Needed: the left wall of a small bathroom drawer that runs on ball slides, 30,000 a year.

Lengths run back from the rear face of the drawer's front; heights are from the underside of the drawer's bottom.

- The front butts on its end at 0.
- The drawer's back, 15 mm thick, butts on its inner face at 390–405.
- The bottom is 4 mm thick and must be held along the whole wall. It reaches 5.5 mm past the inner face.
- The slide's moving rail screws to the outer face at height 54.5, lengths 54, 219 and 384, with 4 x 14 screws through 2.5 mm bosses.
- Room: length 430, height from -21 to 108.
- Loads: half of 10 kg of contents; 125 N down at the front end if a child hangs on the drawer.
- Hands reach over the top edge; damp air.

Slide screws from outside and a groove from inside share one board, so thickness matters. The screws reach 11.5 mm in and need 12 mm pilots; 15 mm MDF keeps them from breaking into the drawer. The groove, 6 deep, leaves 9 mm.

The wall is 420 long and 110 high, from 10 below the datum to 100 above. The groove is 4.5 wide for the 4 mm bottom and runs out at both ends, which suits a plain saw pass. The 10 mm of board below it carries the contents.

A cam near the front end draws the drawer's front on, and a dowel 64 mm below takes the 125 N in shear at 4.4 MPa. The cam's hole opens inwards, clear of the slide. A bolt pilot and a dowel hole at length 397.5 take the back.

The board is painted white, with PVC band on the top edge, where hands and damp reach it.

The model, in CadQuery:

```python
"""Drawer left side.

The origin is the middle of the inner face, at length 210 and height 45; x runs back, y up and z into the drawer.
FRONT_Z, BOX_Z and BASE_Z are heights above the floor, for the lowest drawer.
"""

import cadquery as cq

T = 15
BAND_T = 1  # PVC edge band, within the boards' sizes
GAP = 3
FRONT_Z, DOOR_H = 95, 531
DRAWERS = 3
DRAWER_PITCH = (DOOR_H + GAP) / DRAWERS
DRAWER_H = DRAWER_PITCH - GAP
SLIDE_Y, SLIDE_BOSS = 16, 2.5  # the slide's rail starts SLIDE_Y + GAP = 19 behind the drawer's front
INNER_RAIL_HOLES = (35, 200, 365)
BOX_L, BOX_H, BOX_Z, BACK_INSET = 420, 110, 173, 15
BASE_Z = 128
GROOVE_W, GROOVE_DEEP = 4.5, 6
BORE_DEEP = 12
CAM_D = 15
CAM_REACH = 34
BOLT_PILOT = 5
BOLT_HOLE = 8
BOLT_HOLE_DEEP = 30
DOWEL_D, DOWEL_L, DOWEL_IN_FACE = 6, 30, 10
SYSTEM = 32
SLIDE_SCREW_L, SLIDE_SCREW_PILOT = 14, 2.8
BOX_Y, DRAWER_Z = BOX_L / 2 - GAP, FRONT_Z + DRAWER_H / 2
GROOVE_Z = BASE_Z + GROOVE_W / 2

BACK_X = BOX_L / 2 - BACK_INSET - T / 2  # middle of the drawer's back
SLIDE_SCREWS = [(SLIDE_Y + back - BOX_Y, DRAWER_Z - BOX_Z) for back in INNER_RAIL_HOLES]
SLIDE_SCREW_DEEP = round(SLIDE_SCREW_L - SLIDE_BOSS + 1)

inner_face = cq.Workplane("XY")
outer_face = cq.Workplane("XY", origin=(0, 0, -T))
front_end = cq.Workplane("YZ", origin=(-BOX_L / 2, 0, -T / 2))

# board, less the band on its upper edge
result = (
    cq.Workplane("XY")
    .box(BOX_L, BOX_H - BAND_T, T)
    .translate((0, -BAND_T / 2, -T / 2))
)

# groove for the drawer's bottom
result = (
    result.copyWorkplane(inner_face)
    .moveTo(0, GROOVE_Z - BOX_Z)
    .rect(BOX_L + 2 * GROOVE_W, GROOVE_W)
    .cutBlind(-GROOVE_DEEP)
)

# joint with the drawer front: cam, bolt and dowel
result = (
    result.copyWorkplane(inner_face)
    .moveTo(-BOX_L / 2 + CAM_REACH, SYSTEM)
    .circle(CAM_D / 2)
    .cutBlind(-BORE_DEEP)
    .copyWorkplane(front_end)
    .moveTo(SYSTEM, 0)
    .circle(BOLT_HOLE / 2)
    .cutBlind(BOLT_HOLE_DEEP)
    .copyWorkplane(front_end)
    .moveTo(-SYSTEM, 0)
    .circle(DOWEL_D / 2)
    .cutBlind(DOWEL_L - DOWEL_IN_FACE + 1)
)

# joint with the drawer back: bolt pilot and dowel
result = (
    result.copyWorkplane(inner_face)
    .moveTo(BACK_X, SYSTEM)
    .circle(BOLT_PILOT / 2)
    .cutBlind(-BORE_DEEP)
    .copyWorkplane(inner_face)
    .moveTo(BACK_X, -SYSTEM)
    .circle(DOWEL_D / 2)
    .cutBlind(-(DOWEL_IN_FACE + 1))
)

# screw pilots for the slide's inner rail
result = (
    result.copyWorkplane(outer_face)
    .pushPoints(SLIDE_SCREWS)
    .circle(SLIDE_SCREW_PILOT / 2)
    .cutBlind(SLIDE_SCREW_DEEP)
)
```
